The gear in a robot's wrist joint needs closing on its belt side. The closing part also supports the gear's input shaft.

Zero is the outer face of the gear's fixed steel ring, Ø70. The ring sits in a Ø70.03 bore that runs on for 7.5 mm past that face. Twelve M3x20 screws on Ø62 must hold ring and closing part together; the ring is 7.5 thick, and there are 6.3 mm of thread behind it. An O-ring, 54 bore and 1.5 cord, seals on the ring's face.

The Ø10 shaft carries a 10 × 19 × 5 ball bearing from 1.2 to 6.2 and a 10 × 19 × 4 lip seal beyond it. A pulley's hub begins at 11.2, with its flange, Ø32.4, at 11.7. The shaft runs at up to 3,500 rpm, with 92 N of belt pull plus tension. Grease must stay in. Make 400 a year.

Bearing, seal and outside diameter must share one axis, which makes this a turned part. 6061-T6 is ample for a belt pull of this size.

The flange is Ø70 and 7 mm thick, centred in the same bore as the gear's ring. Twelve clearance holes take the ring's screws, which leaves 20 − 7 − 7.5 = 5.5 mm in the thread. A Ø57 recess, 1.2 mm deep, squeezes the 1.5 mm cord by a fifth and still leaves metal inside the screws.

The bearing's seat grips by 0.01 mm and starts at the recess's floor. A 0.8 mm lip of Ø16 bore separates it from the seal's seat, so the seal can't be pressed against the bearing. Only a Ø28 boss runs on to 11 mm to hold the seal, which keeps the rest of the face low for the screw heads. The boss stops 0.2 mm short of the pulley's hub.

CAD program (CadQuery, mm):

```python
"""J5 cap. z runs outward along the joint's axis from the wrist's centre; the brief's zero, the ring's outer face, lies at z = 49.5."""

import cadquery as cq

LEAD_IN = 0.5
TIGHT = 0.02
SNUG = 0.01
CLEAR = {3: 3.4}
CORD, CORD_SEAT = 1.5, 1.2  # O-ring, and the depth of its seat
WRIST_W = 81

CUP_5_RING, CUP_5_WIDTH = 70, 7.5
CUP_5_RING_BOLTS = (62, 12, 3)  # bolt circle, count, thread
CARRIER_WEB = 1.5  # from the side of the wrist's housing to the inner face of the gear's ring
CUP_5_SEAT = WRIST_W / 2 + CARRIER_WEB
B6800 = (10, 19, 5)
INPUT_SEAL = (10, 19, 4)
BELT_Y = 67
PULLEY_W = 11.6

CUP_5_CORD = 54
RING_5_TOP = CUP_5_SEAT + CUP_5_WIDTH
PULLEY_HUB = 0.5
PULLEY_SEAT = BELT_Y - PULLEY_W / 2 - PULLEY_HUB
SEAL_END, INPUT_BEARING = PULLEY_SEAT - 0.2, RING_5_TOP + CORD_SEAT
SEAL_AT, INPUT_BEARING_END = SEAL_END - INPUT_SEAL[2], INPUT_BEARING + B6800[2]
CAP_5_TOP = RING_5_TOP + 7

# Radii of the steps
rim = CUP_5_RING / 2
neck = 28 / 2
cord_seat = (CUP_5_CORD + 2 * CORD) / 2
bearing_seat = (B6800[1] - SNUG) / 2
web = 16 / 2
seal_seat = (INPUT_SEAL[1] - TIGHT) / 2

# Smaller lead-ins where the step is short
CORD_LEAD_IN = 0.4
WEB_LEAD_IN = 0.2

outer = [
    (rim - LEAD_IN, RING_5_TOP),
    (rim, RING_5_TOP + LEAD_IN),
    (rim, CAP_5_TOP - LEAD_IN),
    (rim - LEAD_IN, CAP_5_TOP),
    (neck, CAP_5_TOP),
    (neck, SEAL_END - LEAD_IN),
    (neck - LEAD_IN, SEAL_END),
]
inner = [
    (cord_seat + CORD_LEAD_IN, RING_5_TOP),
    (cord_seat, RING_5_TOP + CORD_LEAD_IN),
    (cord_seat, INPUT_BEARING),
    (bearing_seat + LEAD_IN, INPUT_BEARING),
    (bearing_seat, INPUT_BEARING + LEAD_IN),
    (bearing_seat, INPUT_BEARING_END),
    (web + WEB_LEAD_IN, INPUT_BEARING_END),
    (web, INPUT_BEARING_END + WEB_LEAD_IN),
    (web, SEAL_AT - WEB_LEAD_IN),
    (web + WEB_LEAD_IN, SEAL_AT),
    (seal_seat, SEAL_AT),
    (seal_seat, SEAL_END - LEAD_IN),
    (seal_seat + LEAD_IN, SEAL_END),
]

cap = (
    cq.Workplane("XZ")
    .polyline(outer + inner[::-1])
    .close()
    .revolve(360, (0, 0, 0), (0, 1, 0))
)

# Ring screws
bolt_circle, count, thread = CUP_5_RING_BOLTS
result = (
    cap.copyWorkplane(cq.Workplane("XY", origin=(0, 0, CAP_5_TOP)))
    .polarArray(bolt_circle / 2, 0, 360, count)
    .hole(CLEAR[thread])
)
```
